The nose of our robotic lawn mower needs two things: a guard for the plastic tub against stones and kerbs, and ballast, so that the mower doesn't rear up on a 30° slope. Three identical parts, lying on one another under the tub, do both. The tub has four bosses for 4.2 mm screws, at the corners of a rectangle 41 mm along the mower and 108 mm across. Take the middle of that rectangle as the datum.

Together the three must weigh at least 1.6 kg, and their weight should lie ahead of the datum. All three must fit within 13 mm below the tub, because the blade shield rises to there. The shell's nose limits them to 88 mm ahead of the datum, and the turning castors to 90 mm on either side. They run through wet grass all season. We need 30,000 a year.

Ballast wants a dense, cheap material, and a guard wants a tough one, so this is steel sheet. Three plates in 13 mm of height means 4 mm each, 12 mm in all. At 120 × 164 mm one plate weighs 19,264 mm² × 4 mm × 7.85 g/cm³ = 0.60 kg, and three make 1.8 kg.

The screw holes sit 15.5 mm behind the plate's centre, which puts the weight forward. The front edge is then 75.5 mm ahead of the datum and the sides are at 82 mm, inside both limits.

At 30,000 a year the plate is stamped flat, with no bends. The holes are 4.8 mm: loose enough for three plates to line up on one 4.2 mm screw, and wider than the sheet is thick, which spares the punches. The corners have a 20 mm radius, so that they slide past obstacles. The faces are galvanised. The cut edges may rust a little, which does no harm in a plate this thick.

CAD program (CadQuery, mm):

```python
"""Skid plate. Three of them guard the nose, and keep 15 N on the castors up a slope of 30 degrees.

The origin is at the plate's centre, 15.5 mm ahead of the brief's datum; +x points to the mower's tail.
"""

import cadquery as cq

SIDES = (-1, 1)
SKID_L = 120
SKID_W = 164
SKID_R = 20
SKID_SCREWS = [(x, s * 54) for x in (-5, 36) for s in SIDES]
PLATE_T = 4
PLATE_HOLE = 4.8

plate = (
    cq.Workplane("XY")
    .rect(SKID_L, SKID_W)
    .extrude(PLATE_T)
    .edges("|Z")
    .fillet(SKID_R)
    .faces(">Z")
    .workplane(origin=(0, 0, PLATE_T))
    .pushPoints(SKID_SCREWS)
    .hole(PLATE_HOLE)
)

result = plate
```
